The bought drive axle of a walk-behind lifter needs a seat on each side of the frame. That makes two per machine and 120 a year.

The frame's floor is an 8 mm steel plate. The axle has two flat pads, each 130 long fore and aft and 50 wide, whose undersides must sit 50 above the floor's upper face. Each pad is 18 thick with two 13 mm holes, 96 apart on its long centre line. M12 x 40 screws come down through them.

Note the direction of load: the wheels push the axle up, away from the floor, so the frame hangs from these screws. Each side carries 7 kN, plus 225 N m of drive torque about the axle. The axle is lowered in from above and may be changed in service. Expect wet and grit.

Because the frame hangs from the axle, the seat has to pass tension from two screws into the floor. A solid block does this with the least work: S355 square bar, 50 x 50, sawn 130 long and welded to the floor. The bar's own size gives the 50 mm height, and the footprint matches the pad.

Two M12 threads, 96 apart, are tapped 26 deep from the top. The 40 mm screws pass 18 of pad and engage 22, so they never reach the end of the thread. The drill stops about 15 short of the floor, leaving the hole blind and dry underneath.

Each screw carries 3.5 kN of weight, and the drive torque adds 225 N m / 96 mm = 2.3 kN. That is light for M12. Tapping follows welding, so weld pull does not spoil the hole spacing.

The part in CadQuery (millimetres):

```python
"""Axle saddle."""

import math
import cadquery as cq

PIN_THREAD, PIN_THREAD_DEPTH = 8, 18
SADDLE = 50
SADDLE_L = 130
SADDLE_BOLTS = 96


def tapped_end(z, way, d=PIN_THREAD, depth=PIN_THREAD_DEPTH):
    """Half the profile of a tapped hole in a face at height z, with its tapping drill; way is 1 where the face looks up."""
    core = {5: 4.2, 6: 5, 8: 6.8, 12: 10.2}[d] / 2
    drilled = depth + 0.6 * d
    return [(0, z - way * (drilled + core * math.tan(math.radians(20)))), (core, z - way * drilled), (core, z - way * depth), (d / 2, z - way * depth), (d / 2, z)]


def make_axle_saddle():
    saddle = cq.Workplane("XY").box(SADDLE_L, SADDLE, SADDLE, centered=(True, True, False))
    hole = (
        cq.Workplane("XZ")
        .polyline([*tapped_end(SADDLE, 1, 12, 26), (0, SADDLE)])
        .close()
        .revolve(360, (0, 0), (0, 1))
    )
    for x in (-SADDLE_BOLTS / 2, SADDLE_BOLTS / 2):
        saddle = saddle.cut(hole.translate((x, 0, 0)))
    return saddle


result = make_axle_saddle()
```
